Design the link between a dye bottle and the valve under it. It leads the dye down, and it holds the valve up against the plate between them. The bottle must pull off by hand.

Heights are from the plate's top face.
- The plate is 5 mm thick with a 14.5 mm hole.
- The valve's top lies against the plate's underside. It has a G1/8 female inlet, 8 mm deep. An O-ring, 10 x 2 mm, lies on it round the inlet and needs 20 to 25 % squeeze.
- The bottle's outlet carries a rubber grommet of 8 mm bore, from 3.5 to 7.5 mm up. Below it there is room 24 mm wide.
- The bottle should drain nearly down to the grommet.

Dye runs by gravity alone, at up to 2.5 mL/s, to a 1.6 mm valve orifice. 300 a year.

One hollow screw does both jobs. It is turned in acetal, which dyed water does not corrode, and then milled.

A 17 mm hexagon head, 3 mm high, rests on the plate and stays 0.5 mm below the grommet. The G1/8 thread reaches 6 mm into the valve and draws it up, clamping the plate between them.

The 14.3 mm shank ends 3.45 mm down, which leaves 1.55 mm for the 2 mm O-ring, a squeeze of 22 %. Because the head stops on the plate, tightening harder cannot crush the ring.

Above the head, an 8.6 mm nose stretches the grommet's 8 mm bore to seal. A 9.6 mm barb holds the bottle, and the tip tapers to 7.6 mm to start it on.

The tip stands 3 mm above the grommet and would hold dye back. A slot 1.5 mm wide and 2.5 mm deep lets it drain to within 0.5 mm. The 4.5 mm bore has eight times the orifice's area.

The part in FreeCAD (millimetres):

```python
"""Spigot."""

import math

import FreeCAD as App
import Part
from FreeCAD import Vector

PORT_D = 14.5
PORT_FLOOR = 5
BOTTLE_WALL = 1
PUNT_H = 5
GROMMET_LIP = 1.5
THREAD_D = 9.73
THREAD_L = 6
RELIEF_D = 8.4
RELIEF_L = 2
ORING_GAP = 1.55
SHANK_D, SHANK_L, SPIGOT_AF, SPIGOT_HEAD_H, SPIGOT_BORE, SPIGOT_EDGE = PORT_D - 0.2, PORT_FLOOR - ORING_GAP, 17, 3, 4.5, 0.6
NOSE_D, NOSE_Z = 8.6, PUNT_H + BOTTLE_WALL + GROMMET_LIP
BARB_D, BARB_Z, TIP_D, TIP_Z, DRAIN_W, DRAIN_DEPTH = 9.6, NOSE_Z + 1, 7.6, NOSE_Z + 3, 1.5, 2.5  # a slot drains the bottle down to its grommet

end, relief = -PORT_FLOOR - THREAD_L, -SHANK_L - RELIEF_L
outside = [(THREAD_D - 2 * SPIGOT_EDGE, end), (THREAD_D, end + SPIGOT_EDGE), (THREAD_D, relief), (RELIEF_D, relief), (RELIEF_D, -SHANK_L),
           (SHANK_D, -SHANK_L), (SHANK_D, 0), (NOSE_D, 0), (NOSE_D, NOSE_Z), (BARB_D, BARB_Z), (TIP_D, TIP_Z)]

corner_r = SPIGOT_AF / math.cos(math.pi / 6) / 2
corners = [Vector(corner_r * math.cos(i * math.pi / 3), corner_r * math.sin(i * math.pi / 3), 0) for i in range(6)]
head = Part.Face(Part.makePolygon(corners + corners[:1])).extrude(Vector(0, 0, SPIGOT_HEAD_H))
drain = Part.makeBox(
    SPIGOT_AF, DRAIN_W, DRAIN_DEPTH, Vector(-SPIGOT_AF / 2, -DRAIN_W / 2, TIP_Z - DRAIN_DEPTH)
)
bore = Part.makeCylinder(SPIGOT_BORE / 2, TIP_Z - end, Vector(0, 0, end))

profile = [Vector(0, 0, end), *[Vector(d / 2, 0, z) for d, z in outside], Vector(0, 0, TIP_Z)]
body = Part.Face(Part.makePolygon(profile + profile[:1])).revolve(Vector(0, 0, 0), Vector(0, 0, 1), 360)
spigot = body.fuse(head).removeSplitter().cut(bore).cut(drain)

result = spigot
Part.show(result)
```
